Background: a small satellite's instrument deck stands on six upright 30 mm square tubes. Diagonal members keep it from swaying at launch. Design that member.

Datum: the tube's axis where it meets the base plate; x along the member's run, y across it, z up.

- Upper joint: one M5 screw through the tube's side face at y = -15, at x = 0, z = 254.
- Lower joint: two M5 inserts in the plate's top, z = 0, at x = 178 and 222, y = -28.
- Load: up to 1.35 kN along x at the upper screw, either way.
- It goes in after the tube stands.
- Launch vibration, then vacuum.
- Six a year.

The joints are 323 mm apart on the slope, so 1.35 kN sideways becomes 1.35 × 323/200 = 2.2 kN along the member.

A plain 24 × 3 mm strip would buckle at π² × 70,000 × 54 / 323² = 360 N. I therefore bend a flange along the middle of one edge. As an angle over the whole length the section would carry about 12 kN. But the short ends stay flat, for the screw and the foot, and they set the limit. The lower one widens to 64 mm and is held by its foot. The upper one is 50 mm of plain strip; with the screw taken as a hinge, it gives way at π² × 70,000 × 54 / (2 × 50)² = 3.7 kN. With the angle's own bending added, that leaves about 1 / (1/3.7 + 1/12) = 2.8 kN, still above the 2.2 kN.

At the upper hole, 18.5 × 3 mm is left: 39 MPa. The foot works harder. Its 1.7 kN of lift acts about 7 mm from the screw heads' edge, which gives 130 MPa across its 64 mm width. 5052-H32 yields at about 190 MPa and takes the 4 mm inside bends.

Laser and brake need no tooling for six pieces. The 5.5 mm holes are drilled in a jig after bending, so errors in the bends don't move them.

The part in CadQuery (millimetres):

```python
"""Deck stay. An angle that runs from the side of a strut's head, at x = 0, down to a foot on the plate, z = 0."""

import math
import cadquery as cq

CLEAR = {3: 3.4, 4: 4.5, 5: 5.5, 6: 6.6, 8: 9}  # clearance holes
BEND_R = {3: 4, 6: 9}  # inside radius of thick sheet; thinner sheet takes its own thickness
TUBE = 30
STAY_RUN, STAY_RISE, STAY_W, STAY_T, STAY_FOOT = 200, 254, 24, 3, 64
STAY_HOLES = [(STAY_RUN + x, -28) for x in (-22, 22)]


def setback(thick):
    """From a square bend's outer corner to its flat: the sheet and its inside radius."""
    return thick + BEND_R.get(thick, thick)


def flange(thick, at, toward, normal, width, length):
    """A square bend and its flange. It starts at one end of the sheet's edge, on the inside face, and runs along normal."""
    outer = setback(thick)
    inner = outer - thick
    c = math.sqrt(0.5)
    return (
        cq.Workplane(cq.Plane(origin=at, xDir=toward, normal=normal))
        .moveTo(0, -thick)
        .lineTo(0, 0)
        .threePointArc((inner * c, inner - inner * c), (inner, inner))
        .lineTo(inner, inner + length)
        .lineTo(outer, inner + length)
        .lineTo(outer, inner)
        .threePointArc((outer * c, inner - outer * c), (0, -thick))
        .close()
        .extrude(width)
    )


bend, half = setback(STAY_T), STAY_W / 2
eye = cq.Vector(0, STAY_RISE)
along = (cq.Vector(STAY_RUN, 0) - eye).normalized()
across, length = cq.Vector(-along.y, along.x), math.hypot(STAY_RUN, STAY_RISE)
heel, toe = STAY_RUN - STAY_FOOT / 2, STAY_RUN + STAY_FOOT / 2


def edge(s, side):
    """A point on the web's long edge, s from the eye."""
    p = eye + along * s + across * (side * half)
    return (p.x, p.y)


web = (
    cq.Workplane("XZ", origin=(0, -TUBE / 2, 0))
    .polyline([
        edge(-half, -1), edge(length - 60, -1), (heel, bend + 4), (heel, bend),
        (toe, bend), (toe, bend + 4), edge(length - 50, 1), edge(-half, 1),
    ])
    .close()
    .moveTo(0, STAY_RISE)
    .circle(CLEAR[5] / 2)
    .extrude(STAY_T)
)

x, z = edge(length - 60, 1)
lip = flange(STAY_T, (x, -TUBE / 2, z), (across.x, 0, across.y), (-along.x, 0, -along.y), length - 110, 10)
foot = flange(STAY_T, (toe, -TUBE / 2 - STAY_T, bend), (0, 0, -1), (-1, 0, 0), STAY_FOOT, 15)
foot_holes = cq.Workplane("XY").pushPoints(STAY_HOLES).circle(CLEAR[5] / 2).extrude(STAY_T)

result = web.union(lip).union(foot).cut(foot_holes)
```
